With a switch box's cover open, nobody may be able to push the switch on. This part blocks the switch's slide as soon as the cover lifts. Datum: the upper of two fixed 6 mm studs, y towards the cover.

- The second stud is 20 mm below.
- The shut cover's inner face is at y = 22.5 and holds the part down; once free, it rises 6 mm.
- The slide's ear, 2 mm thick, lies between y = 13.6 and 15.6. When off, its left face is at x = -2.1 and its right face at x = 5.9. It moves 34.8 mm left to switch on, and must pass freely with the cover shut.
- If the cover was forced open while on, the ear must still be able to return.
- A return spring of 4 N hangs from a fixed post at (12, -5) and needs 35 mm between posts. The moving post has a 3 mm tail.
- Someone may push the slide with 100 N.
- 3,000 a year.

A straight rise of 6 mm needs only a flat plate with two slots. It is 2 mm DC01, laser cut and zinc plated.

A finger 5 mm wide reaches up to the cover. To its left stands the tooth, its top at y = 11.5, so the ear passes 2.1 mm above it while the cover is shut. Released, the tooth rises to 17.5 and covers the ear's full thickness, 0.9 mm in front of its face.

The tooth's right side is upright and blocks. Its left side slopes, so an ear coming back from on presses the tooth down and passes over.

The slots are 6.2 mm wide and leave 1 mm of travel below the shut position, so a cover that sits low does not jam. A foot at the bottom carries the spring's post at (12, -40), directly under its anchor.

A push of 100 N reaches the upper stud as about 173 N, only 14 MPa of bearing.

CAD program (build123d, mm):

```python
"""Interlock. The shut cover holds its finger down; set free, its tooth rises in front of the slide's ear."""

from build123d import *

SKIN, PLATE = 1.5, 2  # enclosure sheet; mechanism sheet
TOP = 170
RIM = TOP - SKIN
TOGGLE_Z = 122
STUD_D = 6
PLAY = 0.2
POST_HOLE = 3.1
INTERLOCK_AT = (44, 24)
INTERLOCK_STUDS = (0, -20)
INTERLOCK_POST = (12, -40)
INTERLOCK_RISE = 6


def holes(places, d):
    with Locations(*places):
        Circle(d / 2, mode=Mode.SUBTRACT)


finger = RIM - TOGGLE_Z - INTERLOCK_AT[1]
with BuildPart() as p:
    with BuildSketch() as s:
        Polygon((-7, -45), (17, -45), (17, -35), (7, -35), (7, 0), (13, 0), (13, finger), (8, finger), (8, 7), (-3, 7),
                (-3, 11.5), (-7, 11.5), (-15, 5), (-7, -3))
        fillet(s.vertices(), 0.8)
        holes([INTERLOCK_POST], POST_HOLE)
        with Locations(*[(0, v + 0.5 - INTERLOCK_RISE / 2) for v in INTERLOCK_STUDS]):
            SlotCenterToCenter(INTERLOCK_RISE + 1 - PLAY, STUD_D + PLAY, rotation=90, mode=Mode.SUBTRACT)
    extrude(amount=PLATE)

result = p.part
```
